We need 120,000 a year of the wheel that carries an elastic tyre on a robot vacuum's drive axle. Take the axle's shoulder as zero and count toward the robot's middle: a 4.2 mm square runs from 0 to 6.8 mm and a clip sits in a groove from 7.35 mm, while on the other side a fixed bearing tube, 14.5 mm across, begins at −0.4 mm. The tyre spans −12.9 to 8.1 mm; its bore is 61.4 mm and tapers by 1° toward the robot's middle, with six slots 2.2 mm wide, 1.4 mm deep and 8.1 mm long, and a 1.5 mm lip of 59 mm bore closes its outer end. The wheel carries up to 110 N, and 1.1 N m when jammed, on dusty indoor floors.

The bearing tube reaches into the tyre's middle, so the wheel has to be a cup: a web at the inner end, a rim reaching back over the tube, and a short hub. That also suits a simple mould of two halves, in ABS.

The hub is 7.1 mm long and fits between shoulder and clip. At 1.1 N m the square presses on its socket with about 28 MPa at the corners, which ABS bears for a rare jam.

The rim is 62.2 mm at its open edge, so the tyre is stretched by 1.3 % and grips. Six keys, 2 mm wide and 8 mm long, take the torque: 35 N in all, under 1 MPa. The rim's draft would let the tyre creep toward the small end, and the open edge gives its lip something to hook behind. Web and rim are 2 mm thick. Six ribs join hub and rim.

The part in FreeCAD (millimetres):

```python
"""Wheel. z points away from the robot's middle; the axle's shoulder lies at z = -14.4."""

import math
import FreeCAD as App
import Part
from FreeCAD import Vector

WALL = 2
DRAFT = 1
FINE_DRAFT = 0.6
ROOT_R = 0.8
LEAD_IN = 0.4  # chamfer of bores and spigots
TRACK = 230
WHEEL_WIDE = 21
RIM_D = 62
TYRE_LIP, RIM_KEY_LONG = (59, 1.5, 1), 8  # the lip's bore, width and lead-in; it holds the tyre against a push inward, the keys' ends against one outward
ARM_X = 127
AXLE_SQUARE = 4.2
AXLE_SHOULDER = -14.4
HUB_END = -21.5


def disc(d, z0, z1, draft):
    """Round solid of diameter d at z0 that narrows toward z1 by the draft angle."""
    r0 = d / 2
    r1 = r0 - abs(z1 - z0) * math.tan(math.radians(draft))
    low, high = (r0, r1) if z1 > z0 else (r1, r0)
    return Part.makeCone(low, high, abs(z1 - z0), Vector(0, 0, min(z0, z1)))


def prism(x0, x1, half_w, z0, z1, draft):
    """Block from x0 to x1, half_w to each side in y, at z0 that narrows toward z1 by the draft angle."""
    inset = abs(z1 - z0) * math.tan(math.radians(draft))
    low, high = (x0, x1, half_w), (x0 + inset, x1 - inset, half_w - inset)
    if z1 < z0:
        low, high = high, low
    # a wedge narrows along y, so it is made lying down and then stood up
    wedge = Part.makeWedge(low[0], min(z0, z1), -low[2], -high[2], high[0],
                           low[1], max(z0, z1), low[2], high[2], high[1])
    return wedge.rotated(Vector(0, 0, 0), Vector(1, 0, 0), 90)


def spigot(solid, tip, edge=LEAD_IN):
    """A solid with a chamfered tip."""
    return solid.makeChamfer(edge, [e for e in solid.Edges if all(abs(v.Z - tip) < 0.01 for v in e.Vertexes)])


def around(solid, start):
    """Six copies about the z axis."""
    return [solid.rotated(Vector(0, 0, 0), Vector(0, 0, 1), a) for a in range(start, 360, 60)]


WHEEL_MID = TRACK / 2 - ARM_X
RIM_EDGE = WHEEL_MID + WHEEL_WIDE / 2 - TYRE_LIP[1]
FLOOR = HUB_END + WALL
RIB_TOP = AXLE_SHOULDER - 1


def is_root(edge):
    """The inside corners at the floor and up the ribs' ends, but not those on top of the ribs."""
    heights = [v.Z for v in edge.Vertexes]
    return abs(min(heights) - FLOOR) < 0.01 and max(heights) < RIB_TOP + 0.01


wheel = spigot(disc(RIM_D + 0.2, RIM_EDGE, HUB_END, DRAFT), HUB_END, 0.8)
wheel = wheel.cut(disc(RIM_D - 3.8, RIM_EDGE, FLOOR, DRAFT))
wheel = wheel.fuse(disc(10, HUB_END + 1, AXLE_SHOULDER, DRAFT)).removeSplitter()
rib = prism(4, RIM_D / 2 - 1.4, 0.8, FLOOR, RIB_TOP, DRAFT)
wheel = wheel.fuse(around(rib, 30)).removeSplitter()
wheel = wheel.makeFillet(ROOT_R, [e for e in wheel.Edges if is_root(e)])

key_end = RIM_EDGE - RIM_KEY_LONG
rim_key = spigot(prism(RIM_D / 2 - 1, RIM_D / 2 + 1, 1, RIM_EDGE, key_end, DRAFT), key_end, 0.5)
wheel = wheel.fuse(around(rim_key, 0)).removeSplitter()

half = (AXLE_SQUARE + 0.02) / 2
wheel = wheel.cut(prism(-half, half, half, HUB_END, AXLE_SHOULDER, -FINE_DRAFT))
half = AXLE_SQUARE / 2 + LEAD_IN
wheel = wheel.cut(prism(-half, half, half, AXLE_SHOULDER, AXLE_SHOULDER - LEAD_IN, 45))

result = wheel.removeSplitter()
Part.show(result)
```
